Please design the arm that joins a crank's hub to its grip on an ice shaver. The crank has two, opposite each other, so 6,000 are needed a year.

Measure from the crankshaft's axis. The hub is 36 mm across. A radial M10 x 1.5 hole runs from its surface into a 12 mm bore, where the shaft sits; nothing may stand into that bore. The soft grip has a blind bore, 9.7 mm wide, open at 74 mm and closed at 105 mm. A hand pushes sideways with up to 40 N at the middle of the grip, 91 mm out. Wet hands touch the arm all day, so it should not rust or have sharp ends.

Hub and grip can share one diameter, so the arm is a straight 10 mm bar, 97.5 mm long, with a 1 mm chamfer at each end. That needs one short turning job, and either end starts easily in its hole.

It begins 7.5 mm from the shaft's axis: 10.5 mm of thread in the hub, stopping 1.5 mm short of the bore. It ends at 105 mm, on the floor of the grip. The bar is 0.3 mm thicker than the grip's bore, which holds the soft grip by its own stretch.

The thread's root at the hub's surface is the weakest section. There 40 N has a lever of 73 mm, 2.9 Nm, and bends the 8.2 mm core with about 55 MPa. Free-cutting steel takes that well. Chrome plating keeps wet hands from rusting it.

CAD program (CadQuery, mm):

```python
"""Crank arm. Its origin is its inner end, 7.5 mm from the crankshaft's axis; z runs out toward the grip."""

import cadquery as cq

CRANK_HUB_D = 36
CRANK_R = 108
ARM_D = 10
GRIP_END = 3
ARM_THREAD = 10.5  # screwed in to its thread's end, an arm stops short of the hub's bore
ARM_START = CRANK_HUB_D / 2 - ARM_THREAD

r, length = ARM_D / 2, CRANK_R - GRIP_END - ARM_START
arm = cq.Workplane("XY").circle(r).extrude(length).faces("<Z or >Z").edges().chamfer(1)

result = arm
```
